Two of these plates, side by side, make the steel core of a ratchet cutter's moving handle. Datum: the handle's axle, with the grip running toward −x.
- Axle 5.96 mm; crank pin 4.46 mm at (7.1, 2.3); a lock's pin, 4 mm, at (−27, 19); three 2.5 mm rivets under the grip.
- The pair straddles a 3 mm pawl in a 7.5 mm wide housing.
- Fixed posts of 7.52 mm diameter end the 44° swing: at (16.0, −1.7) when open and at (−15.5, −11.3) when shut.
- A return spring's leg pushes about 10 mm below the axle.
- A soft grip is pushed on from the end and must not pull off. Behind x = −32 its pocket takes steel from y = 2 up to 20.5 at the front, 15.5 at x = −50 and 7.8 at the end, 162 mm back; it stretches over small barbs.
- For the pair: 400 N at 130 mm from the axle, 6.8 kN at the crank pin.
- Needed: 20,000 a year.

Both plates can be the same flat blank, since every hole goes straight through. Each is 2 mm C45, pierced, blanked and hardened to 50 HRC; two of them with a 3.2 mm gap make 7.2 mm. Only the axle and crank holes are ground.

The crank pin bears with 3.4 kN / (2 × 4.5 mm²) = 380 MPa, which calls for hard steel. Between the two bearing holes 2.25 mm is left, just over the sheet's thickness. A rounded boss of about 6 mm radius surrounds the crank pin and lands on the open stop. A flat heel at y = −7.5 lands on the other post, and a rounded tail takes the spring.

The tang tapers toward the end as the bending falls off. About 50 mm back it is 13.5 mm deep: 200 N × 80 mm / 61 mm³ = 260 MPa. Three barbs, 0.7 mm high, stand on its lower edge; they slope toward the end, so the grip slides on and then catches.

CAD program (CadQuery, mm):

```python
"""Cheek."""

from math import cos, radians, sin, tan
import cadquery as cq


def polar(radius, angle):
    return cq.Vector(radius * cos(radians(angle)), radius * sin(radians(angle)))


def barbed(corners):
    """The corners of a tang, with barbs along its last edge."""
    end, root = (cq.Vector(*c[:2]) for c in corners[-2:])
    along = (root - end).normalized()
    points = [end + along * (start + run) - cq.Vector(0, rise) for start in BARBS for run, rise in ((0, 0), (BARB_L, BARB_H), (BARB_L + 0.4, 0))]
    return [*corners[:-1], *[(p.x, p.y, 0) for p in points], corners[-1]]


BARBS, BARB_L, BARB_H = (12, 32, 52), 6, 0.7  # keep the grip on
AXLE_D = 6
CHEEK_T = 2
THROW, THROW_ANGLE, CRANK_D, CRANK_BOSS = 7.5, 18, 4.5, 6  # the crank pin carries the drive pawl, and floats between the housing's two sides
CRANK = polar(THROW, THROW_ANGLE)
SPACER_D = 2.5
SPACERS = [cq.Vector(-42, 9), cq.Vector(-80, 8), cq.Vector(-118, 6.5)]
TAIL, TAIL_R = cq.Vector(-1, -10), 2.5  # the return spring presses here
LOCK_AT = cq.Vector(-27, 19)
LOCK_D = 4
HEEL = cq.Vector(-15.5, -7.5)  # closing stop
TANG = [(-32, 20.5, 0), (-50, 15.5, 30), (-162, 7.8, 2), (-162, 2, 2), (-32, 2, 0)]
CHEEK = [(-15.5, 12.5, 8), (-22.5, 25.5, 6), (-31.5, 23, 2), *barbed(TANG), (-29, 2, 1), (-27, -0.5, 1.5), (-17.5, HEEL.y, 3),
         (-11, HEEL.y, 4), (TAIL.x - 2, TAIL.y - TAIL_R, 4), (TAIL.x + 1.25 * TAIL_R, TAIL.y - TAIL_R, TAIL_R), (0.8, -6.6, 1.5),
         *[(CRANK.x + CRANK_BOSS, CRANK.y + y, CRANK_BOSS - 0.1) for y in (-4, 5)]]


def outline(corners):
    """A closed outline from corners (x, y, radius)."""
    points = [cq.Vector(*c[:2]) for c in corners]
    wire = cq.Workplane("XY")
    for i, (x, y, radius) in enumerate(corners):
        corner = points[i]
        back = (points[i - 1] - corner).normalized()
        ahead = (points[(i + 1) % len(points)] - corner).normalized()
        half = back.getAngle(ahead) / 2
        reach = radius / tan(half) if radius else 0
        start = corner + back * reach
        wire = wire.lineTo(start.x, start.y) if i else wire.moveTo(start.x, start.y)
        if radius:
            middle = corner + (back + ahead).normalized() * (radius / sin(half) - radius)
            end = corner + ahead * reach
            wire = wire.threePointArc((middle.x, middle.y), (end.x, end.y))
    return wire.close()


CHEEK_HOLES = [(CRANK, CRANK_D), (cq.Vector(), AXLE_D), (LOCK_AT, LOCK_D), *[(at, SPACER_D) for at in SPACERS]]

profile = outline(CHEEK)
for at, d in CHEEK_HOLES:
    profile = profile.moveTo(at.x, at.y).circle(d / 2)

result = profile.extrude(CHEEK_T)
```
